Wire comes off a spool behind the machine and must enter at one fixed point. Design the holder for its ceramic eyelet.

It mounts on the rear edge of an upright aluminium plate, 12 thick. That edge has two M4 threads on its centre line, one 14 above the other. From the lower one, the eyelet's axis lies 33 to the right and 32 up, and points forward. The eyelet has a shank 6 across and 5 long, and an 8 mm rim that bears on the holder's face; it is glued in.

If the spool snags, the wire can pull with 30 N. Normal running is far gentler. Dry indoor use, 150 pieces a year.

The eyelet sits to one side of the supporting edge, so this is a small cantilever, and a flat plate does the job without a bend. I make it 5 thick to match the eyelet's shank, which then ends flush.

Strength is no issue. A 30 N snag acts 33 mm out from the screws. On the section through their holes, 42 × 5, that is 30 × 33/175 = 6 MPa. Aluminium is plenty, and it laser-cuts quickly.

The blank is a 51 mm square. It starts flush with the far face of the 12 mm plate, so the screws have metal all round them, and ends 12 past the eyelet's axis. The two screw holes are 4.5 and the eyelet's hole is 6.

The part in build123d (millimetres):

```python
"""Eyelet plate. x runs to the right, y up and z forward from its rear face; the lower screw hole is at x = -83, y = 272."""

from build123d import *

CLEAR = {3: 3.4, 4: 4.5, 5: 5.5, 6: 6.6, 8: 9}  # ISO 273
HEAD_X, HEAD_T = -77, 12
RING_W = 27
RING_X = HEAD_X + RING_W
EDGE_X = HEAD_X - HEAD_T / 2
EYELET_H, EYELET_D, EYE_PLATE_H, EYE_PLATE_T, EYE_PLATE_SCREWS_H = 304, 6, (265, 316), 5, (272, 286)
CUT = Mode.SUBTRACT
ON_BASE = (Align.CENTER, Align.CENTER, Align.MIN)


def rod(d, z0, z1, places=((0, 0),), mode=Mode.ADD):
    with Locations(*[(*p, z0) for p in places]):
        Cylinder(d / 2, z1 - z0, align=ON_BASE, mode=mode)


def bore(d, z0, z1, places=((0, 0),)):
    rod(d, z0, z1, places, CUT)


def block(xs, ys, zs, mode=Mode.ADD):
    with Locations((sum(xs) / 2, sum(ys) / 2, sum(zs) / 2)):
        Box(*[abs(b - a) for a, b in (xs, ys, zs)], mode=mode)


with BuildPart() as p:
    block((HEAD_X - HEAD_T, RING_X + 2 * EYELET_D), EYE_PLATE_H, (0, EYE_PLATE_T))
    bore(EYELET_D, 0, EYE_PLATE_T, [(RING_X, EYELET_H)])
    bore(CLEAR[4], 0, EYE_PLATE_T, [(EDGE_X, h) for h in EYE_PLATE_SCREWS_H])

result = p.part
```
